Each joint drive of a powered leg brace has its motor controller under the same domed cover. This part holds the board upright beside the gear and draws off its heat. Datum: the drive's axis and the outer face of its base plate.

- Board: 64 mm wide, 55 mm high, M3 holes 56 x 47 apart, with a 44 x 26 mm heat pad on its back. Motor current is 14 A rated, 30 A peak.
- The dome closes in as it rises, so the board leans 9 degrees toward the axis. Its middle is 34.5 mm up that slope.
- The gear's flange has a flat 57 mm from the axis and 7 mm high; keep clear of it.
- Base plate: two M4 threads 76 mm out, 21 mm either side of the middle. A sensor lead with its plug comes up through a 9 mm hole 70 mm out.
- 240 a year.

The part has to be a heat path as well as a holder, so I make it one piece of metal from board to base plate: 2 mm 5052-H32, laser cut and bent once. This alloy bends without cracking at an inner radius equal to its thickness.

The upright starts 58.5 from the axis. Leaning in, it still passes the top of the flange's flat with 0.4 to spare. It is 64 long and 68 wide, 2 more than the board on each side, which gives the heat pad a full backing. The bend is 81 degrees rather than 90, and that sets the lean under the dome.

Four 4.2 mm holes take pressed-in M3 standoffs. Such standoffs need about 6 mm from their centres to any edge, or the edge bulges and they lose their grip. A sheet 64 wide, like the board, with an upright 63 long would leave only 4 at the sides and 5 at the top; 68 and 64 give them 6 at both. The foot has two 4.5 mm holes for the M4 screws, and between them a 12 mm hole that clears the lead's plug. That hole's edge lies only about 2 mm from the bend and would be pulled oval, so it is drilled after bending.

The part in CadQuery (millimetres):

```python
"""Board bracket. x runs out from the drive's axis, y along that axis with the base plate's outer face at y = 21, and z across the board."""

import math
import cadquery as cq

CLEAR = {2: 2.4, 3: 3.4, 4: 4.5, 5: 5.5, 6: 6.6, 8: 9}
PLATE_Z, PLATE_T = 11, 10
PLATE_TOP = PLATE_Z + PLATE_T
READER_WAY = (70, 0)
READER_HOLE = 9
BRACKET_X, BRACKET_T, BRACKET_W, BRACKET_H, BRACKET_LEAN, BRACKET_SCREWS = 58.5, 2, 68, 64, 9, [(76, -21), (76, 21)]  # it leans in under the dome; its edges lie 6 from the standoffs' centres
BRACKET_CORNER = 3
DRIVER_UP = 34.5
DRIVER_HOLES = (56, 47)
STANDOFF = (4.2, 5)


def sin(a):
    return math.sin(math.radians(a))


def cos(a):
    return math.cos(math.radians(a))


def tan(a):
    return math.tan(math.radians(a))


tip = (BRACKET_X - BRACKET_H * sin(BRACKET_LEAN), PLATE_TOP + BRACKET_H * cos(BRACKET_LEAN))
inner_tip = (tip[0] + BRACKET_T * cos(BRACKET_LEAN), tip[1] + BRACKET_T * sin(BRACKET_LEAN))
bend = (BRACKET_X, PLATE_TOP)
inner_bend = (BRACKET_X + BRACKET_T * tan(45 - BRACKET_LEAN / 2), PLATE_TOP + BRACKET_T)

# The bent sheet
body = (
    cq.Workplane("XY")
    .polyline([tip, bend, (82, PLATE_TOP), (82, PLATE_TOP + BRACKET_T), inner_bend, inner_tip])
    .close()
    .extrude(BRACKET_W / 2, both=True)
)
body = body.edges(cq.selectors.NearestToPointSelector((*bend, 0))).fillet(2 * BRACKET_T)
body = body.edges(cq.selectors.NearestToPointSelector((*inner_bend, 0))).fillet(BRACKET_T)

# Its rounded corners, at the top and at the foot's end
body = body.faces(">Y").edges("<Z or >Z").fillet(BRACKET_CORNER)
body = body.faces(">X").edges("<Z or >Z").fillet(BRACKET_CORNER)

# The driver's standoffs, measured down the leaning face from its top
leaning = cq.Plane(
    origin=(*tip, 0),
    xDir=(sin(BRACKET_LEAN), -cos(BRACKET_LEAN), 0),
    normal=(-cos(BRACKET_LEAN), -sin(BRACKET_LEAN), 0),
)
standoffs = (
    cq.Workplane(leaning)
    .center(BRACKET_H - DRIVER_UP, 0)
    .rarray(DRIVER_HOLES[1], DRIVER_HOLES[0], 2, 2)
    .circle(STANDOFF[0] / 2)
    .extrude(BRACKET_T + 1, both=True)
)

# The foot's screws and the reader's way through
foot = cq.Workplane("XZ", origin=(0, PLATE_TOP, 0))
screws = foot.pushPoints(BRACKET_SCREWS).circle(CLEAR[4] / 2).extrude(BRACKET_T + 1, both=True)
reader = foot.pushPoints([READER_WAY]).circle((READER_HOLE + 3) / 2).extrude(BRACKET_T + 1, both=True)

result = body.cut(standoffs).cut(screws).cut(reader)
```
